Design the centre beam of a wheeled machine base, 150 a year, for indoor use. It lies under a 2 mm deck 1,340 mm long; x runs right and y rearward from the beam's middle. Channels 100 wide and 40 high meet it from both sides at y = -620, 95, 490 and 620 and carry it. Under each of these four joints a flat strap, 200 mm across the beam, 110 along it and 4 thick, is welded to the beam and both channels; it carries the pull in the channels' flanges past the beam's open underside. M10 bolts come down at (32.6, -23.6), (32.6, 219.6), (-14.6, 343.4) and (-14.6, 586.6) with 450 N each, and at (30, -430) and (33, -145) with 100 N each. Two M8 bolts at (-4, -401) and (-4, -329) share 610 N. Their weld nuts sit under the beam's top, with pilots of 12.4 mm for M10 and 10.4 mm for M8.

The longest span is 715 mm, from y = -620 to 95, and its worst bending moment is about 140 N m, under the M8 pair.

I take S235 channel, 100 x 40 x 5 mm, web up. The web gives the bolts a flat seat, and the open underside leaves the weld nuts within reach until the straps go on. The strap at y = 620 covers the nut at y = 586.6, so the nuts are welded first. The section modulus at the flange tips is about 4,070 mm³, so the stress is 140,000 / 4,070 = 34 MPa, which leaves room for jolts as the machine rolls.

The 40 mm height matches the side channels, so that their tops and undersides are level for welding. The 100 mm width takes every bolt: the outermost hole, at x = 33, ends 39 mm from the centreline, inside the flange at 45.

The beam is sawn to 1,340 mm and drilled with six 12.5 mm and two 10.5 mm holes, which centre the nuts' pilots. It needs no bends and no tooling.

CAD program (OpenSCAD, mm):

```openscad
// Middle rail.

$fn = 96;

BASE_HALF = 670;
CHANNEL_W = 100;
CHANNEL_H = 40;
CHANNEL_T = 5;
WELD_PILOT = 2.5;  // hole for a DIN 929 weld nut, over its thread
TOWER_BOLT_R = 172;
TANK_BOLT_R = 130;
TOWER_A = [-89, 98];
TOWER_B = [107, 465];
AIR_TANK = [160, -430];
GAS_TANK = [163, -145];
TOWER_LEGS = [45, 135, 225, 315];
TANK_LEGS = [60, 180, 300];
RUNG_MID = -365;
POST_X = -4;
STAND_BOLT = 36;
eps = 0.01;

function polar(r, angle, about = [0, 0]) = about + r * [cos(angle), sin(angle)];

VESSEL_BOLTS = concat(
    [for (c = [TOWER_A, TOWER_B], angle = TOWER_LEGS) polar(TOWER_BOLT_R, angle, c)],
    [for (c = [AIR_TANK, GAS_TANK], angle = TANK_LEGS) polar(TANK_BOLT_R, angle, c)]
);
STAND_BOLTS = [for (s = [-1, 1]) [POST_X, RUNG_MID + s * STAND_BOLT]];

length = 2 * BASE_HALF;
a = CHANNEL_W / 2;
t = CHANNEL_T;

module channel() {
    rotate([-90, 0, 0])
        linear_extrude(length, center = true)
            polygon([
                [-a, 0], [a, 0], [a, CHANNEL_H], [a - t, CHANNEL_H],
                [a - t, t], [t - a, t], [t - a, CHANNEL_H], [-a, CHANNEL_H]
            ]);
}

// Holes of diameter d through the web, for the bolts that land on this rail.
module rail_holes(d, bolts) {
    for (p = bolts)
        if (abs(p[0]) < CHANNEL_W / 2)
            translate([p[0], p[1], -t - eps])
                cylinder(d = d, h = t + 2 * eps);
}

difference() {
    channel();
    rail_holes(10 + WELD_PILOT, VESSEL_BOLTS);
    rail_holes(8 + WELD_PILOT, STAND_BOLTS);
}
```
